A drone's outrunner motor needs a shaft that centres its spinning cap and propeller and passes the lift on to the bearings. Heights are from the lower bearing's lower face.

1. Bearings: two, 10 mm bore and 6 mm wide, at 0 to 6 and 18 to 24 mm.
2. Aluminium cap: 10 mm bore from 24 to 35 mm. Up to 27 mm it is a thin boss, 13.5 mm outside; above that it is thick.
3. Propeller seat and hub: 14 mm bores, stacked on the cap from 35 mm up. The seat is 5 mm high, and the hub, whose bore starts with a 0.5 mm chamfer, must be centred too.
4. Lower end: an M4 screw with a washer clamps both inner rings, and the 12 mm long spacer of 10.1 mm bore between them, against the boss.
5. Load: the cap lifts with 106 N at 6,290 rpm. Drive torque goes from cap to propeller through their own screws.
6. The motor is open to damp air.
7. 360 a year.

With no drive torque to carry, the shaft has to be true and keep its fits in the damp. Stainless steel 303 does that without a coating, and turns and taps well. Journal, press seat, head and thread are cut in one chucking, so they share an axis.

The journal is 10 mm. Where the cap is thick, from 27 to 35 mm, the shaft grows to 10.035 mm for a press fit. The thin boss below is left free, since the press would strain its 1.75 mm wall.

A head of 13.96 mm lies on the cap's top and takes the 106 N. It reaches up to 43 mm, so it passes the 5 mm seat and enters the propeller hub by another 3 mm. The 0.5 mm chamfers on the head and in the hub's mouth leave 2 mm of that to centre the hub.

The lower end stops 0.2 mm inside the bearing. The M4 screw, in a hole 11 mm deep, therefore draws its washer on to the inner ring and not on to the shaft.

CAD program (FreeCAD, mm):

```python
"""Motor shaft. Its press seat lies in the cap's thick hub, and leaves the thin boss free of strain.

The lower bearing's lower face, from which the brief counts heights, lies at z = 6 here.
"""

import FreeCAD as App
import Part
from FreeCAD import Vector

LEAD_IN = 0.5
PRESS = 0.035
FOOT_Z = 6
CAN_TO = 33
CAP_TOP = 41
BEARING_BORE = 10
PILOT_D = 14
PILOT_TOP = 49
SHAFT_TAP = 11
SHAFT_END = FOOT_Z + 0.2


def section(points):
    """Half the section of a turned piece, from (radius, height) corners."""
    corners = [Vector(r, 0, z) for r, z in points]
    return Part.Face(Part.makePolygon(corners + corners[:1]))


SHAFT_PROFILE = [(0, SHAFT_END), (BEARING_BORE / 2 - LEAD_IN, SHAFT_END), (BEARING_BORE / 2, SHAFT_END + LEAD_IN), (BEARING_BORE / 2, CAN_TO - 0.2),
                 ((BEARING_BORE + PRESS) / 2, CAN_TO), ((BEARING_BORE + PRESS) / 2, CAP_TOP), (PILOT_D / 2 - 0.02, CAP_TOP),
                 (PILOT_D / 2 - 0.02, PILOT_TOP - LEAD_IN), (PILOT_D / 2 - LEAD_IN, PILOT_TOP), (0, PILOT_TOP)]

shaft = section(SHAFT_PROFILE).revolve(Vector(0, 0, 0), Vector(0, 0, 1), 360)
result = shaft.cut(Part.makeCylinder(2, SHAFT_TAP, Vector(0, 0, SHAFT_END)))

Part.show(result)
```
